- Limits a disconnector's operating shaft to 70° of turn.
- Datum: the shaft's axis and the inner face of the frame plate that it passes through. Angles run anticlockwise from the right.
- Two screw heads on the plate serve as stops. They are 13 mm in diameter, stand 8 mm off the plate, and sit 34 mm from the axis at 184° and 11°.
- The part is welded to a hub on the shaft. The hub has a spigot 30 mm in diameter and 4 mm long, and its shoulder is 7 mm off the plate.
- Room: a frame lip 35 mm above the axis, a rail 68 mm to the left, and at the lower left a tank's rim, whose upper edge lies 45 mm to the left of the axis and 45 mm below it; otherwise open below.
- A hook stick can put 64 N m on the shaft against either stop.
- Needed: 1,500 a year, for outdoor use.

With the lip only 35 mm above the shaft, the stop has to work below it. From 184° round the bottom to 371° is 187°. Each screw head hides 11° on its inner side, and the shaft needs 70°, so a solid sector of 95° remains.

Its two straight edges point at the axis and meet the heads 33 mm out. There 64 N m becomes 1,900 N. Where the sector joins its hub ring, 31 mm wide and 6 mm thick, that bends it with about 47 MPa, so S235 is enough.

The plate is 6 mm thick. It fits between shoulder and frame with 1 mm free, and lies wholly within the height of the heads. The edges run out to a radius of 56 mm, well past the heads, with 3 mm rounded corners. The tank's rim is 63.6 mm from the axis, so the sector swings past it with 7.6 mm to spare.

Laser cutting gives both edges and the 30.2 mm hole for the spigot in one pass. The sector is zinc-plated after welding to its hub.

The model, in FreeCAD:

```python
"""Stop sector, about the shaft's axis. z = 0 is its face toward the frame plate, 1 mm off that plate; z runs away from the plate."""

import math

import FreeCAD as App
import Part
from FreeCAD import Vector


def polar(radius, angle):
    return Vector(radius * math.cos(math.radians(angle)), radius * math.sin(math.radians(angle)), 0)


SECTOR_EDGE = 195
WELD_PLAY = 0.2  # of the cut hole on the hub's spigot

SECTOR_END = 290
HUB_SPIGOT = 30
CRANK_R = 21
CRANK_T = 6

middle = (SECTOR_EDGE + SECTOR_END) / 2
profile = Part.Wire([
    Part.Arc(polar(56, SECTOR_EDGE), polar(56, middle), polar(56, SECTOR_END)).toShape(),
    Part.LineSegment(polar(56, SECTOR_END), polar(CRANK_R, SECTOR_END)).toShape(),
    Part.Arc(polar(CRANK_R, SECTOR_END), polar(CRANK_R, middle + 180), polar(CRANK_R, SECTOR_EDGE)).toShape(),
    Part.LineSegment(polar(CRANK_R, SECTOR_EDGE), polar(56, SECTOR_EDGE)).toShape(),
])
part = Part.Face(profile).extrude(Vector(0, 0, CRANK_T))
part = part.makeFillet(3, [e for e in part.Edges if e.BoundBox.ZLength > CRANK_T / 2])
part = part.cut(Part.makeCylinder((HUB_SPIGOT + WELD_PLAY) / 2, CRANK_T + 2, Vector(0, 0, -1)))

result = part
Part.show(result)
```
